In a robot joint, the outer ring of a slim crossed roller bearing (51 outside, 45 bore) slides into its housing and has to be clamped there by its rear face, which stands 0.04 mm proud of the housing's seat face. Measured back from that seat face, a gear case is screwed down flat at 0 and has a recess 60.5 across and 2.0 deep to press on this part, then a bore of 56.5; the bearing's inner ring, 44.4 across, and a sleeve 43.5 across turn in the middle, and a planet carrier 46 across begins at 7. The limb's 500 N puts a moment of 3.3 N m on the bearing; gear grease is present, and 1,500 parts are required each year.

Only the outer ring may be touched, so the washer has a nose 0.3 high, 50.6 outside and 46.8 in the bore. It clears the turning inner ring by 1.2 and keeps the wider flange off the housing.

From nose to shoulder the washer is 2.0 thick, exactly the depth of the recess. When the gear case comes down flat, the ring's 0.04 is taken up as clamping. Tolerances could use up so small an amount, so I make the nose in lengths 0.03 apart and pick one at assembly.

The flange is 60.42 across and is centred by the 60.5 recess, with a lead-in on its rear edge. Behind it a collar 52 across goes on for 2.5. Its bore of 44.1 leaves only 0.3 round the sleeve, which slows the grease on its way to the bearing. It is a plain turned part in 7075-T6, with no milling.

The model, in CadQuery:

```python
"""Clamp washer."""

import cadquery as cq


def height(steps, count=None):
    """Turned faces are lists of (diameter, length), from the bottom up: the height of the first so many."""
    return sum(length for _, length in steps[:count])


EDGE = 0.2
LEAD_IN = (0.4, 0.7)  # 30 degrees, where pieces meet unseen
SPIGOT_PLAY = 0.08
OUTPUT_BEARING = (40, 51, 5)
SHOULDER_D = 43.5
WASHER_D = 60.5
WASHER_BORE = 46.8
WASHER_OUT = [(OUTPUT_BEARING[1] - 0.4, 0.3), (WASHER_D - SPIGOT_PLAY, 1.7), (52, 2.5)]  # its nose bears on the outer ring alone
WASHER_IN = [(WASHER_BORE, 1), (SHOULDER_D + 0.6, 3.5)]

nose_r, rim_r, top_r = [d / 2 for d, _ in WASHER_OUT]
bore_r, lip_r = [d / 2 for d, _ in WASHER_IN]
rim_z, top_z, end_z = height(WASHER_OUT, 1), height(WASHER_OUT, 2), height(WASHER_OUT)
lip_z = height(WASHER_IN, 1)

outside = [
    (nose_r, 0),
    (nose_r, rim_z),
    (rim_r - EDGE, rim_z),
    (rim_r, rim_z + EDGE),
    (rim_r, top_z - LEAD_IN[1]),
    (rim_r - LEAD_IN[0], top_z),
    (top_r, top_z),
    (top_r, end_z - EDGE),
    (top_r - EDGE, end_z),
]
inside = [
    (bore_r + EDGE, 0),
    (bore_r, EDGE),
    (bore_r, lip_z),
    (lip_r + EDGE, lip_z),
    (lip_r, lip_z + EDGE),
    (lip_r, end_z - EDGE),
    (lip_r + EDGE, end_z),
]

washer = (
    cq.Workplane("XZ")
    .polyline(outside + inside[::-1])
    .close()
    .revolve(360, (0, 0, 0), (0, 1, 0))
)

result = washer
```
